We want a top panel for a drone's battery box. Datum: its centre; x aft, y right, mm.

The box is 260 square. Blocks beneath take M3 screws at (±118.5, ±118.5) and (±65, ±118.5). The main power socket, 30 x 32 with 3 mm corner radii, reaches through at (20, -57), held by M3 at x -16 and 29, y -78.5 and -35.5. The pack's plug pushes against it each time a battery goes in. Two 10.5 mm power leads leave the socket on top and run aft to a metal guide, held by M3 at (119, -63) and (119, -47).

The system runs at up to 58.8 V, and chafed leads must not make the panel live. The pack below warms up at 146 A and needs air; it doesn't rest on this panel. Keep it light. One per aircraft, 100 a year.

Live leads run close above this panel, so it should insulate: I use 2 mm phenolic laminate. It carries the socket's push and the leads' guide but no battery weight, so it needs no metal.

Twenty slots, five in each quarter, let warm air out and save mass. Long ones cross each corner, shorter ones point to the corners, and one more in each quarter lies near the middle. They keep clear of the socket, and about 13.4 mm of panel is left between its opening and the nearest diagonal slot, so the push of the plug has a firm path to the edges.

The opening is 30.4 x 32.4 mm, which gives the socket 0.2 mm all round. Screw holes are 3.4 mm.

Routing suits a flat laminate at 100 a year and needs no tooling. It sets the inside corners: the square-ended slots and the opening have 3.2 mm radii, so a 6 mm cutter can follow them.

The part in FreeCAD (millimetres):

```python
"""Box lid."""

import math

import FreeCAD as App
import Part
from FreeCAD import Vector

CLEAR = {3: 3.4, 4: 4.5, 5: 5.5, 6: 6.6}  # ISO 273, medium
BOX = 260
PANEL_T = 2
CORNER_HOLE = 9.5
ROUTED_R = 3.2
ISOLATOR_AT, ISOLATOR = (20, -57), (30, 32, 16)  # the main socket, on the lid
ISOLATOR_SCREWS = [(x, y) for x in (-36, 9) for y in (-21.5, 21.5)]
GUIDE_AT = (119, -55)
GUIDE_SCREW = 8
TOP_BLOCKS = (-65, 65)  # along each side wall
CORNER_AT = BOX / 2 - PANEL_T - CORNER_HOLE
CUT_Z, CUT_T = -1, PANEL_T + 2  # cutters stand 1 mm proud of both faces


def rounded_plate(length, width, radius, thickness):
    """A plate with round corners, centred on the origin, standing on z = 0."""
    box = Part.makeBox(length, width, thickness, Vector(-length / 2, -width / 2, 0))
    corners = [e for e in box.Edges if e.BoundBox.ZLength > thickness / 2]
    return box.makeFillet(radius, corners)


def heading(a, b):
    """The turn about z that takes +x to the direction from a to b."""
    return App.Rotation(Vector(0, 0, 1), math.degrees(math.atan2(b[1] - a[1], b[0] - a[0])))


def line(a, b):
    return Part.LineSegment(Vector(*a), Vector(*b)).toShape()


def arc(a, middle, b):
    return Part.Arc(Vector(*a), Vector(*middle), Vector(*b)).toShape()


def cutter(edges, a, b):
    """Extrude a profile drawn along +x from the origin, and lay it from a toward b."""
    solid = Part.Face(Part.Wire(edges)).extrude(Vector(0, 0, CUT_T))
    solid.Placement = App.Placement(Vector(a[0], a[1], CUT_Z), heading(a, b))
    return solid


def slot(a, b, width):
    """A slot between two centres."""
    length, h = math.dist(a, b), width / 2
    return cutter([
        line((0, -h), (length, -h)),
        arc((length, -h), (length + h, 0), (length, h)),
        line((length, h), (0, h)),
        arc((0, h), (-h, 0), (0, -h)),
    ], a, b)


def bar_slot(a, b, width):
    """A slot with square ends."""
    solid = rounded_plate(math.dist(a, b) + width, width, ROUTED_R, CUT_T)
    solid.Placement = App.Placement(Vector((a[0] + b[0]) / 2, (a[1] + b[1]) / 2, CUT_Z), heading(a, b))
    return solid


def half_round_slot(a, b, width):
    """A slot with a square end at a and a round end at b."""
    length, h, r = math.dist(a, b), width / 2, ROUTED_R
    c = h - r  # centres of the routed corners
    m = c + r * math.sqrt(0.5)  # middles of the routed corners
    return cutter([
        line((-c, -h), (length, -h)),
        arc((length, -h), (length + h, 0), (length, h)),
        line((length, h), (-c, h)),
        arc((-c, h), (-m, m), (-h, c)),
        line((-h, c), (-h, -c)),
        arc((-h, -c), (-m, -m), (-c, -h)),
    ], a, b)


def screw_hole(x, y):
    return Part.makeCylinder(CLEAR[3] / 2, CUT_T, Vector(x, y, CUT_Z))


QUARTERS = [(u, v) for u in (-1, 1) for v in (-1, 1)]


def cover_blank():
    blank = rounded_plate(BOX, BOX, 1, PANEL_T)
    return blank.cut([screw_hole(u * CORNER_AT, v * CORNER_AT) for u, v in QUARTERS])


ISOLATOR_HOLES = [(ISOLATOR_AT[0] + x, ISOLATOR_AT[1] + y) for x, y in ISOLATOR_SCREWS]
GUIDE_HOLES = [(GUIDE_AT[0], GUIDE_AT[1] + y) for y in (-GUIDE_SCREW, GUIDE_SCREW)]
TOP_HOLES = [(x, y) for x in TOP_BLOCKS for y in (-CORNER_AT, CORNER_AT)]


def make_box_lid():
    cuts = []
    for u, v in QUARTERS:
        cuts.append(bar_slot((u * 108, v * 26), (u * 26, v * 108), 12))
        for (x, y), reach in (((80, 80), 26), ((95, 65), 15), ((65, 95), 15)):  # square toward the middle, round toward the corner
            cuts.append(half_round_slot((u * x, v * y), (u * (x + reach), v * (y + reach)), 12))
        cuts.append(slot((u * 52, v * 16), (u * 22, v * 16), 12))

    # the main socket reaches through
    socket = rounded_plate(ISOLATOR[0] + 0.4, ISOLATOR[1] + 0.4, ROUTED_R, CUT_T)
    socket.Placement = App.Placement(Vector(ISOLATOR_AT[0], ISOLATOR_AT[1], CUT_Z), App.Rotation())
    cuts.append(socket)

    cuts += [screw_hole(x, y) for x, y in ISOLATOR_HOLES + GUIDE_HOLES + TOP_HOLES]
    return cover_blank().cut(cuts)


result = make_box_lid()
Part.show(result)
```
